Along each long edge of a transport cart's deck runs a rail that ties the ends of five cross members together and supports the deck's edge. Taking the middle of the cart's length as zero, the cross members butt against its inner side at -358 and 0 (both 40 mm wide) and at -270, +250 and +366 mm (20 mm wide). All are 20 mm high. The body's corners are cut at 45°: the inside of the corner panels crosses the rail's centreline 371 mm from zero at both ends. M5 deck screws enter from above at ±196 mm, on the centreline. Half of a 100 kg crate, 500 N, may rest on the rail between two cross members. The cart works indoors, and 400 rails are needed yearly.

The rail must reach past the outermost cross members and still stay inside the cut corners. A square end could not do both, so I mitre both ends at 45°, parallel to the corner panels. The inner side is then 756 mm long and covers the full width of the rearmost member, which ends at 378 mm. The outer side is 716 mm.

It is S235 tube, 20 x 20 x 1.5, as high as the members that are welded to it. The longest free span is 240 mm. With 500 N right at a screw hole, 64 mm from one end of that span, the bending is 23,500 N mm. The drilled section keeps about 460 mm³, which gives some 50 MPa.

The deck screws get 7 mm holes in the top wall for M5 rivet nuts.

The model, in FreeCAD:

```python
"""Side rail."""

import FreeCAD as App
import Part
from FreeCAD import Vector

TUBE = 20
TUBE_WALL = 1.5
TUBE_R = 2
SIDE_RAIL_X = 368  # middle of the mitre
RIVET_NUT_D = 7
DECK_SIDE_X = 196


def drill_down(piece, places, d, z, depth):
    """Upright holes in the piece that is being built, from z down."""
    return piece.cut([Part.makeCylinder(d / 2, depth, Vector(x, y, z - depth)) for x, y in places])


def rounded_bar(length, w, h, r):
    bar = Part.makeBox(length, w, h, Vector(-length / 2, -w / 2, -h / 2))
    return bar.makeFillet(r, [e for e in bar.Edges if e.BoundBox.XLength > length / 2])


def tube_along_x(length, w=TUBE):
    outside = rounded_bar(length, w, TUBE, TUBE_R)
    inside = rounded_bar(length, w - 2 * TUBE_WALL, TUBE - 2 * TUBE_WALL, TUBE_R - TUBE_WALL)
    return outside.cut(inside)


SIDE_RAIL_HOLES = [(s * DECK_SIDE_X, 0) for s in (1, -1)]

part = tube_along_x(2 * SIDE_RAIL_X + 2 * TUBE)

# 45 degree mitres, with the long side of the rail at -y
mitre = Part.Face(Part.makePolygon([
    Vector(-SIDE_RAIL_X - TUBE, -TUBE, -TUBE),
    Vector(SIDE_RAIL_X + TUBE, -TUBE, -TUBE),
    Vector(SIDE_RAIL_X - TUBE, TUBE, -TUBE),
    Vector(-SIDE_RAIL_X + TUBE, TUBE, -TUBE),
    Vector(-SIDE_RAIL_X - TUBE, -TUBE, -TUBE),
])).extrude(Vector(0, 0, 2 * TUBE))
part = part.common(mitre)

part = drill_down(part, SIDE_RAIL_HOLES, RIVET_NUT_D, TUBE / 2, TUBE / 2)

result = part
Part.show(result)
```
